Design the body of a ball nut for a 16 x 5 right-hand screw. Heights run from the outer flange end; angles from a middle flange screw, anticlockwise seen from the barrel end.

- Housing: 28 H7 bore; DIN 69051 form B flange, 48 x 10 mm, 40 across flats; six M5 screws on 38 mm, at 0, ±45, 180 and ±135°; M6 grease port at 157.5°.
- Thrust: 13.2 kN either way, from 3.175 mm balls on a 16.6 mm circle.
- Three round-ended return inserts, 13.4 x 5.9 mm, falling 30° rightward seen from outside: 30 mm/-112.5°, 23.3 mm/127.5°, 16.7 mm/7.5°. The raceway passes 2.5 mm above and below each centre.
- Wipers, 21.8 x 5 mm, flush in both ends, each locked at mid-depth by an M3 screw at -90°.
- M3 oil plug: 26.7 mm/187.5°.
- Length: 48 mm at most.

50,000 a year; we have no thread grinder.

The balls need a hard track and the flange a tough root, so I take 16MnCr5, forged with its flange and case hardened. The raceway is turned soft and lapped afterwards, since we have no thread grinder. Its two 1.7 mm arcs meet the balls at 45°.

The groove's floor is at 9.93 mm radius. At the barrel's relieved root that leaves a 271 mm² ring: 13,200 / 271 = 49 MPa.

Windows of 13.5 x 6 mm with round ends suit an end mill. The top one reaches 34.9 mm; 2.1 mm of land and a 5 mm wiper recess make the length 42 mm.

The recesses are 22 mm wide. Behind them, 20 mm countersinks blunt the groove's run-outs. A 0.4 mm relief at the barrel's root lets the grinding wheel run out against the flange. The grease passage rises 15° from the port, because a straight one would open at the edge of the wiper recess.

The part in CadQuery (millimetres):

```python
"""Nut body."""

import cadquery as cq
from math import cos, radians, sin, sqrt, tan

length = 42
barrel_d = 27.99  # 28 g6
flange_d, flange_t, across_flats = 48, 10, 40
bolt_d, bolt_circle, bolt_step = 5.5, 38, 45  # for M5 screws
chamfer_w = 0.4
relief_depth, relief_h, root_r = 0.4, 1.5, 0.5  # run-out for the grinding wheel at the barrel's root
relief_d, relief_slope = 32, 3  # it leaves the flange face at the turning tool's own angle
bore_d, mouth_d = 17, 20  # the countersunk mouths blunt the raceway's run-outs
recess_d = 22
lead = 5
ball_d, ball_circle = 3.175, 16.6
arch_r, contact_angle, ball_play = 1.7, 45, 0.01  # the play is set by the choice of ball size
circuits = 3
window_l, window_w, window_slant = 13.5, 6, 30
window_angle, window_z = -112.5, 30  # the upper window; the others follow down the helix
wiper_t = 5
screw_d, screw_angle = 3, -90
port_d, port_angle, port_depth, port_core_depth = 6, 157.5, 8, 10  # M6 x 1
port_core_d = 5
drill_point = 118
passage_d, passage_rise, passage_end_z = 2, 15, 8  # drilled aslant through the port, to open behind the wiper
ball_r, barrel_r = ball_circle / 2, barrel_d / 2
neck_r = barrel_r - relief_depth
relief_z = flange_t - (relief_d / 2 - neck_r) * tan(radians(relief_slope))
arch_shift = (arch_r - ball_d / 2 - ball_play) * sin(radians(contact_angle))
circuit_angle = 360 / circuits
circuit_step = lead * (1 + 1 / circuits)
window_angles = [window_angle - i * circuit_angle for i in range(circuits)]
window_heights = [window_z - i * circuit_step for i in range(circuits)]
bolt_angles = [side + i * bolt_step for side in (0, 180) for i in (-1, 0, 1)]
wiper_heights = [wiper_t / 2, length - wiper_t / 2]
oil_angle = window_angle - circuit_angle / 2  # midway along the idle groove under the upper circuit
oil_z = window_z - circuit_step / 2
port_z = flange_t / 2
hole_end_r = bore_d / 2 - 1  # radial holes run out in the bore
passage_l = (flange_d / 2 - hole_end_r) / cos(radians(passage_rise))


def groove_angle(z):
    """The direction in which the raceway lies at height z."""
    return (window_angle + 360 * (z - window_z - lead / 2) / lead) % 360


def radial(angle, r, z):
    """A plane that faces outward, at radius r."""
    x, y = cos(radians(angle)), sin(radians(angle))
    return cq.Plane(origin=(r * x, r * y, z), xDir=(-y, x, 0), normal=(x, y, 0))


def raceway_turn():
    """One turn of the gothic arch along the ball helix, from +x at z = 0."""
    mid = ball_r - arch_shift
    half_w = sqrt(arch_r**2 - arch_shift**2)
    half_h = arch_r - arch_shift
    return (
        cq.Workplane("XZ")
        .moveTo(mid - half_w, 0)
        .threePointArc((mid, half_h), (mid + half_w, 0))
        .threePointArc((mid, -half_h), (mid - half_w, 0))
        .close()
        .sweep(cq.Wire.makeHelix(lead, lead, ball_r), isFrenet=True)
    )


flange = (
    cq.Workplane("XY")
    .circle(flange_d / 2)
    .extrude(flange_t)
    .intersect(cq.Workplane("XY").rect(flange_d + 1, across_flats).extrude(flange_t))
    .faces("|Z")
    .edges()
    .chamfer(chamfer_w)
)
barrel = cq.Workplane("XY").circle(barrel_r).extrude(length).faces(">Z").edges().chamfer(chamfer_w)
body = flange.union(barrel)

relief = (
    cq.Sketch()
    .polygon([
        (barrel_r, flange_t + relief_h),
        (neck_r, flange_t + relief_h - relief_depth),
        (neck_r, relief_z),
        (relief_d / 2, flange_t),
        (barrel_r, flange_t + relief_h),
    ])
    .vertices("<Y")
    .fillet(root_r)
)
body = body.cut(cq.Workplane("XZ").placeSketch(relief).revolve(360, (0, 0, 0), (0, 1, 0)))

# wiper recesses
recess = cq.Workplane("XY").circle(recess_d / 2).extrude(wiper_t).faces(">Z").edges().fillet(root_r)
body = body.cut(recess).cut(recess.mirror("XY").translate((0, 0, length)))

mouth_depth = (mouth_d - bore_d) / 2
bore = (
    cq.Workplane("XZ")
    .polyline([
        (0, wiper_t),
        (mouth_d / 2, wiper_t),
        (bore_d / 2, wiper_t + mouth_depth),
        (bore_d / 2, length - wiper_t - mouth_depth),
        (mouth_d / 2, length - wiper_t),
        (0, length - wiper_t),
    ])
    .close()
    .revolve(360, (0, 0, 0), (0, 1, 0))
)
body = body.cut(bore)

bolt_points = [
    (bolt_circle / 2 * cos(radians(angle)), bolt_circle / 2 * sin(radians(angle))) for angle in bolt_angles
]
body = body.cut(cq.Workplane("XY").pushPoints(bolt_points).circle(bolt_d / 2).extrude(flange_t))

turn = raceway_turn().rotate((0, 0, 0), (0, 0, 1), groove_angle(wiper_t / 2))
for i in range(length // lead):
    body = body.cut(turn.translate((0, 0, wiper_t / 2 + i * lead)))

for angle, z in zip(window_angles, window_heights):
    window = cq.Workplane(radial(angle, 0, z)).slot2D(window_l, window_w, -window_slant).extrude(barrel_d)
    body = body.cut(window)

for angle, z in [(screw_angle, z) for z in wiper_heights] + [(oil_angle, oil_z)]:
    screw_hole = (
        cq.Workplane(radial(angle, hole_end_r, z))
        .circle(screw_d / 2)  # M3
        .extrude(across_flats / 2 - hole_end_r)
    )
    body = body.cut(screw_hole)

# grease port
port_end_r = flange_d / 2 - port_depth
core_end_r = flange_d / 2 - port_core_depth
port = (
    cq.Workplane("XZ", origin=(0, 0, port_z))
    .polyline([
        (core_end_r - port_core_d / 2 / tan(radians(drill_point / 2)), 0),
        (core_end_r, port_core_d / 2),
        (port_end_r, port_core_d / 2),
        (port_end_r, port_d / 2),
        (flange_d / 2, port_d / 2),
        (flange_d / 2, 0),
    ])
    .close()
    .revolve(360, (0, 0, 0), (1, 0, 0))
    .rotate((0, 0, 0), (0, 0, 1), port_angle)
)
body = body.cut(port)

passage = (
    cq.Workplane(radial(port_angle, hole_end_r, passage_end_z))
    .transformed(rotate=(passage_rise, 0, 0))
    .circle(passage_d / 2)
    .extrude(passage_l)
)
body = body.cut(passage)

result = body
```
